Terminals on a brass strip are pushed one pitch to the right by a tooth on a hinged pawl arm. This part is the tooth. Datum: hinge pin axis x = z = 0; y = 0 is the centre line of the strip's holes, with the rear positive.

- The arm's nose has a flat underside at z −3.2, x 17.8 to 25, y −0.1 to 8.9, and a shoulder facing right at its left end. A 3.4 mm hole for an M3 screw runs down through its middle, at x 21.4, y 4.4.
- When feeding, the nose is raised 6° and the strip's underside lies 15.9 mm below the pin. A groove 2 mm wide and 0.5 mm deep runs beneath the strip.
- Holes: 4.5 mm long, 1.6 mm wide, in 0.25 mm brass; the strip wanders 0.1 mm sideways.
- Springs hold the arm about 0.1 mm forward of its drawn place.
- Push 17 N. On the way back the tooth must climb out unaided.
- Worn teeth are changed at the bench. 1,000 a year.

The tooth has to find a narrow hole and leave it again without help. Its blade is 1.2 mm thick and tapers over the last 4 mm to 0.5 mm, which gives about 0.5 mm of lead on each side of the 1.6 mm hole. It is set 0.1 mm to the rear, because the springs pull it forward by that much.

The pushing face is straight. With the nose raised 6° its tip leads, so the push draws the tooth down into the hole. The back slopes, rounded with a 10 mm radius, and lifts the tooth out on the return. The tip, at z −19.1, reaches 0.5 mm below the strip, into the groove.

A block 5 mm high at the top takes one M3 screw and bears on the arm's shoulder, so a new tooth needs no setting. O1 is milled, hardened to 56 HRC and ground.

The model, in FreeCAD:

```python
"""Claw. x and z count from the hinge pin's axis; the centre line of the strip's holes lies at y = -2.4."""

import FreeCAD as App
import Part
from FreeCAD import Vector

BACK = Vector(0, 1, 0)
DOWN = Vector(0, 0, -1)
EDGE = 0.5

CARRIER_Y = (-3.9, -0.9)
CARRIER_MID = sum(CARRIER_Y) / 2
PAWL_Y = (-2.5, 6.5)
PAWL_MID = sum(PAWL_Y) / 2
CLAW_X = (17.8, 25)
CLAW_TOP = -3.2
CLAW_TIP = -19.1
CLAW_HEAD = 5
CLAW_T = 1.2
CLAW = [(CLAW_X[0], CLAW_TOP), (CLAW_X[0], -11.5), (21, -16.3, 10), (CLAW_X[1] - 0.3, CLAW_TIP), (CLAW_X[1], CLAW_TIP), (CLAW_X[1], CLAW_TOP)]
CLAW_BEVEL, CLAW_SET_BACK = (0.35, 4), 0.1  # both faces taper to the tip; the springs take up the play forward
CLAW_Y = (CARRIER_MID + CLAW_SET_BACK - CLAW_T / 2, PAWL_Y[1])
SCREW_AT = Vector(sum(CLAW_X) / 2, PAWL_MID, CLAW_TOP)  # middle of the mouth
SCREW_D = 3


def plate(points, y0, y1):
    """A polygon; the third number of a corner is its radius."""
    corners = [Vector(p[0], y0, p[1]) for p in points]
    solid = Part.Face(Part.makePolygon(corners + corners[:1])).extrude(BACK * (y1 - y0))
    for x, z, radius in (p for p in points if len(p) == 3):
        middle = Vector(x, (y0 + y1) / 2, z)
        edges = [e for e in solid.Edges if e.CenterOfMass.distanceToPoint(middle) < 1e-4]
        solid = solid.makeFillet(radius, edges)
    return solid


def side_plate(points, x0, x1):
    corners = [Vector(x0, y, z) for y, z in points]
    return Part.Face(Part.makePolygon(corners + corners[:1])).extrude(Vector(x1 - x0, 0, 0))


def block(x, y, z):
    return Part.makeBox(x[1] - x[0], y[1] - y[0], z[1] - z[0], Vector(x[0], y[0], z[0]))


def bevel(u, z, size, side=1):
    """Corners of what is taken off a lower edge; side is the way in which the metal lies."""
    return [(u, z), (u + side * size[0], z), (u, z + size[1])]


def claw_bevels():
    return [bevel(CLAW_Y[0], CLAW_TIP, CLAW_BEVEL), bevel(CLAW_Y[0] + CLAW_T, CLAW_TIP, CLAW_BEVEL, -1)]


claw = plate(CLAW, CLAW_Y[0], CLAW_Y[0] + CLAW_T)
claw = claw.fuse(block(CLAW_X, CLAW_Y, (CLAW_TOP - CLAW_HEAD, CLAW_TOP))).removeSplitter()
for corners in claw_bevels():
    claw = claw.cut(side_plate(corners, *CLAW_X))
claw = claw.cut(Part.makeCylinder(SCREW_D / 2, CLAW_HEAD + EDGE, SCREW_AT - DOWN * EDGE, DOWN))

result = claw
Part.show(result)
```
